Sheets for the stator of a 1 kW servo motor: 96 in each motor, 1.92 million a year.

- Rotor: ten poles, 46 mm over its wrap, 3000 rpm, so the field alternates at 250 Hz. Wanted air gap: 0.5 mm.
- Twelve coils, each of 33 turns of 0.9 mm wire round one tooth, over 0.3 mm of insulation. Copper loss limits the motor, so the slots must be well filled, by machine.
- Housing: aluminium, bore 76 mm, reaching 100 °C. It must hold the stack against 9.5 N m.
- An M3 grub screw through the housing points at the axis, in line with one tooth.
- Insulators on both end faces locate by pegs of 1.05 × 2.85 mm, one behind each tooth, 35.4 mm from the axis.

Well-filled slots and a closed ring work against each other, because a winding needle needs room between the coils. So the yoke is sheared at eleven joints up to a 0.8 mm hole, which leaves a hinge 0.55 mm thick, and is cut right through at the twelfth. The stack opens into a comb for winding and rolls up again; the housing presses the joints shut.

The bore is 47 mm for the air gap. Teeth are 6.2 mm wide and the yoke behind them 4.65 mm. The outside is 76.1 mm, 0.1 mm over the housing's bore. Heat takes most of that, so a notch 3.1 mm wide takes the grub screw. Holes of 1.2 × 3 mm take the pegs.

At 1.92 million a year the sheet comes from a progressive die. The strip is 0.5 mm thick and ready coated, which limits eddy currents at 250 Hz.

The part in FreeCAD (millimetres):

```python
"""Stator lamination. A chain core. The yoke is sheared between the teeth up to a thin hinge, and at one joint right through, so that the stack
opens into a straight comb for winding. It is then rolled up again, and the housing shrinks its joints shut."""

import math

import FreeCAD as App
import Part
from FreeCAD import Vector

STATOR_D = 76
STATOR_BORE = 47
SHEET = 0.5
STATOR_FIT = 0.1  # interference, of which 0.03 is left at 100 C
STATOR_NOTCH = (36.9, 3.1)
TEETH, TOOTH_W, YOKE_R, TIP_R, SLOT_MOUTH = 12, 6.2, 33.4, 24.6, 3
HINGE_R, HINGE_HOLE, SLIT = 37.1, 0.8, 0.02  # the yoke's joints are sheared without a gap; the slit only marks them
PEG_R, PEG_HOLE = 35.4, (1.2, 3)  # the insulators' pegs stand in the yoke


def turned(shape, angle):
    return shape.rotated(Vector(0, 0, 0), Vector(0, 0, 1), angle)


def bar(x, length, width, angle=0):
    """A radial bar that starts at radius x."""
    return turned(Part.makeBox(length, width, SHEET, Vector(x, -width / 2, 0)), angle)


def prism(flat_r):
    """A regular prism with a flat towards each tooth."""
    r = flat_r / math.cos(math.pi / TEETH)
    angles = [(2 * i + 1) * math.pi / TEETH for i in range(TEETH)]
    points = [Vector(r * math.cos(a), r * math.sin(a), 0) for a in angles]
    return Part.Face(Part.makePolygon(points + points[:1])).extrude(Vector(0, 0, SHEET))


tooth_angles = [i * 360 / TEETH for i in range(TEETH)]
joint_angles = [a + 180 / TEETH for a in tooth_angles]

yoke = Part.makeCylinder((STATOR_D + STATOR_FIT) / 2, SHEET).cut(prism(YOKE_R))
teeth = [bar(TIP_R - 1, YOKE_R - TIP_R + 2, TOOTH_W, a) for a in tooth_angles]
lamination = yoke.multiFuse([prism(TIP_R)] + teeth).removeSplitter()

lamination = lamination.cut(Part.makeCylinder(STATOR_BORE / 2, SHEET))
cuts = [bar(TIP_R - 2, 4, SLOT_MOUTH, a) for a in joint_angles]

hinge_hole = Part.makeCylinder(HINGE_HOLE / 2, SHEET, Vector(HINGE_R, 0, 0))
cuts += [turned(hinge_hole, a) for a in joint_angles[1:]]
cuts += [bar(YOKE_R, HINGE_R - YOKE_R, SLIT, a) for a in joint_angles]

# the seam has no hinge
r = HINGE_HOLE / 2
arc = Part.Arc(Vector(HINGE_R, r, 0), Vector(HINGE_R - r, 0, 0), Vector(HINGE_R, -r, 0)).toShape()
sides = Part.makePolygon([
    Vector(HINGE_R, -r, 0),
    Vector(HINGE_R + 2, -r, 0),
    Vector(HINGE_R + 2, r, 0),
    Vector(HINGE_R, r, 0),
])
seam = Part.Face(Part.Wire([arc] + sides.Edges)).extrude(Vector(0, 0, SHEET))
cuts.append(turned(seam, joint_angles[0]))

cuts += [bar(PEG_R - PEG_HOLE[0] / 2, PEG_HOLE[0], PEG_HOLE[1], a) for a in tooth_angles]
cuts.append(bar(STATOR_NOTCH[0], 2, STATOR_NOTCH[1]))

result = lamination.cut(cuts).removeSplitter()
Part.show(result)
```
